Fixed contact of a small auxiliary switch, 10 A at 120 V, for 200,000 operations. It joins a terminal stud to a silver tip inside a moulded case.

- Datums: the case's floor; the axis of the slider that carries the moving contact; the plane on which the tip sits.
- Tip: 6 in diameter, facing rearward along the slider's travel. Its centre is 13.5 from the slider's axis and 9 above the floor.
- Stud: an M4 screw through the floor, its head inside. It is 26 from the slider's axis and 19 behind the tip's plane.
- Slider: 8 to each side of its axis, and it passes the contact.
- A rib of the case stands 1.52 in front of the tip's plane, out to 18.5 from the axis.
- A lid closes the case 14.5 above the floor.
- The moving contact presses on the tip with 4 N.
- 800 a year.

Tip and stud face at right angles, so one bent strip can serve both: a foot on the floor under the stud's head, and an upright leg that reaches in to the tip.

Brass C260 conducts well enough, bends cold and takes silver solder. The arm is cut by laser, bent once and tumbled, which takes off the burrs. The tip is soldered on afterwards.

The strip is 1.52 thick and so fills the space between the tip's plane and the rib. The rib then takes the 4 N of contact force, and the leg needn't be a spring.

Foot and leg are 9 wide. Beside the 4.5 mm stud hole 1.52 × 4.5 = 6.8 mm² remain, or 1.5 A/mm² at 10 A. The leg reaches 13.5 above the floor, 1 below the lid.

Its inner end stops 9.5 from the slider's axis. That carries the whole tip, and leaves 1.5 to the passing slider.

The part in CadQuery (millimetres):

```python
"""Upper contact arm. Its foot lies on the case's floor under the terminal stud, and its leg reaches in to the bridge, which is the moving contact.

The floor lies at x = 9, and up from it is -x. The tip's plane is y = -30, and the tip faces +y; z counts from the slider's axis.
"""

import cadquery as cq

CLEAR = {3: 3.4, 4: 4.5, 5: 5.5, 6: 6.6, 8: 9, 10: 11, 12: 13.5}  # clearance holes, ISO 273 medium
AUX_FLOOR = 9
AUX_STUD_AT = (-11, 26)
BRIDGE_Y = -19
BRIDGE_GAP = 8
CONTACT_STRIP_T, CONTACT_STRIP_W, CONTACT_STRIP_R, TIP, TIP_Z = 1.52, 9, 1.6, (6, 1.5), 13.5
CONTACT_ARM_Y = BRIDGE_Y - 2 * TIP[1] - BRIDGE_GAP

(stud_y, stud_z), back, half = AUX_STUD_AT, CONTACT_ARM_Y - CONTACT_STRIP_T, CONTACT_STRIP_W / 2
inner_x = AUX_FLOOR - CONTACT_STRIP_T
bottom, top = TIP_Z - 4, stud_z + half

foot = (
    cq.Workplane("XY", origin=(0, 0, stud_z - half))
    .polyline([
        (0, back),
        (AUX_FLOOR, back),
        (AUX_FLOOR, stud_y + 6),
        (inner_x, stud_y + 6),
        (inner_x, CONTACT_ARM_Y),
        (0, CONTACT_ARM_Y),
    ])
    .close()
    .extrude(CONTACT_STRIP_W)
    .edges(cq.selectors.NearestToPointSelector((AUX_FLOOR, back, stud_z)))
    .fillet(CONTACT_STRIP_R + CONTACT_STRIP_T)
    .edges(cq.selectors.NearestToPointSelector((inner_x, CONTACT_ARM_Y, stud_z)))
    .fillet(CONTACT_STRIP_R)
)

leg = (
    cq.Workplane("XZ", origin=(0, CONTACT_ARM_Y, (bottom + top) / 2))
    .rect(CONTACT_STRIP_W, top - bottom)
    .extrude(CONTACT_STRIP_T)
    .edges("|Y")
    .fillet(2)
)

stud_hole = (
    cq.Workplane("YZ", origin=(AUX_FLOOR, stud_y, stud_z))
    .circle(CLEAR[4] / 2)
    .extrude(-CONTACT_STRIP_T)
)

result = foot.union(leg).cut(stud_hole)
```
